Four of these carry a small plate with a 50 g camera above a drone's deck and keep rotor vibration, about 225 Hz in hover, out of the picture. Each joins two 1.5 mm sheets through 6 mm holes in line with each other; the sheets may be up to 10 mm apart, and assembly should need no tools or screws. Landings reach 3 g, the craft is used outdoors, and 4,000 are needed a year.

To shield at 225 Hz the camera should bounce far below that; I aim for 25 Hz. Four mounts then need 0.05 × (2π × 25)² = 1,230 N/m between them, about 0.3 N/mm each. A solid silicone plug of this size would be over twenty times as stiff.

So the damper is hollow: a 0.6 mm shell in 30 Shore A silicone, 8.6 mm across, whose domed roof is the spring. A stem on the roof carries the seat for the upper sheet, 8 mm above the lower. The stiffness is an estimate to be tested. A 3 g landing uses about 1.2 mm, and the seat meets the roof after about 1.1, so the barrel takes the rest.

A 6.3 mm neck and an 8.8 mm lip at each end button into the holes. The 5 mm mouth lets the moulded part be stripped off its core, and a 2 mm vent opens the top.

The model, in build123d:

```python
"""Damper."""

import math
from build123d import *

DAMPER_GAP = 8
LIP_D = 8.8
LIP_T = 1.5
LIP_R = 0.6
NECK_D, NECK_L = 6.3, 1.3  # as moulded: the hole squeezes the neck and the plate spreads the lip
BARREL_END_D, BARREL_D, VENT_D = 7.6, 8.6, 2
DAMPER_WALL, MOUTH_D = 0.6, 5
ROOF_Z, ROOF_R = (6.1, 6.8), 1.2  # at the barrel and at the stem
STEM_D, STEM_R, SEAT_D, SEAT_T = 4.2, 0.3, 7.2, 0.6  # the stem on the roof carries a seat for the camera plate


def damper_hollow():
    """The damper's air chamber, with its mouth below and its vent above."""
    end, inside = NECK_L + LIP_T, BARREL_D / 2 - DAMPER_WALL
    slope = (ROOF_Z[1] - ROOF_Z[0]) / ((BARREL_D - STEM_D) / 2)
    roof = lambda r: ROOF_Z[0] + (BARREL_D / 2 - r) * slope - DAMPER_WALL * math.hypot(1, slope)
    floor, belly = (BARREL_END_D / 2 - DAMPER_WALL, 1.5 * DAMPER_WALL), (inside, DAMPER_GAP / 2)
    with BuildSketch(Plane.XZ) as sketch:
        with BuildLine():
            Polyline(floor, (MOUTH_D / 2, DAMPER_WALL / 2), (MOUTH_D / 2, -end), (0, -end), (0, DAMPER_GAP + end), (VENT_D / 2, DAMPER_GAP + end), (VENT_D / 2, roof(VENT_D / 2)))
            FilletPolyline((VENT_D / 2, roof(VENT_D / 2)), (inside, roof(inside)), belly, radius=ROOF_R - DAMPER_WALL)
            TangentArc(belly, floor, tangent=(0, -1))
        make_face()
    return sketch.sketch


def damper_body():
    """Barrel, roof, stem, seat, necks and lips; z = 0 is the face that stands on the deck."""
    foot, belly, seat = (BARREL_END_D / 2, 0), (BARREL_D / 2, DAMPER_GAP / 2), (SEAT_D / 2, DAMPER_GAP - SEAT_T)
    with BuildSketch(Plane.XZ) as sketch:
        with BuildLine():
            TangentArc(belly, foot, tangent=(0, -1))
            FilletPolyline(belly, (BARREL_D / 2, ROOF_Z[0]), (STEM_D / 2, ROOF_Z[1]), (STEM_D / 2, seat[1]), seat, radius=[ROOF_R, STEM_R, STEM_R])
            Polyline(seat, (SEAT_D / 2, DAMPER_GAP), (0, DAMPER_GAP), (0, 0), foot)
        make_face()
        with Locations((0, DAMPER_GAP / 2)):
            with GridLocations(0, DAMPER_GAP + NECK_L, 1, 2):
                Rectangle(NECK_D / 2, NECK_L, align=(Align.MIN, Align.CENTER))
            with GridLocations(0, DAMPER_GAP + 2 * NECK_L + LIP_T, 1, 2):
                Rectangle(LIP_D / 2, LIP_T, align=(Align.MIN, Align.CENTER))
        fillet(sketch.vertices().group_by(Axis.X)[-1], LIP_R)
    return sketch.sketch


with BuildPart() as part:
    revolve(damper_body(), Axis.Z)
    revolve(damper_hollow(), Axis.Z, mode=Mode.SUBTRACT)

result = part.part
```
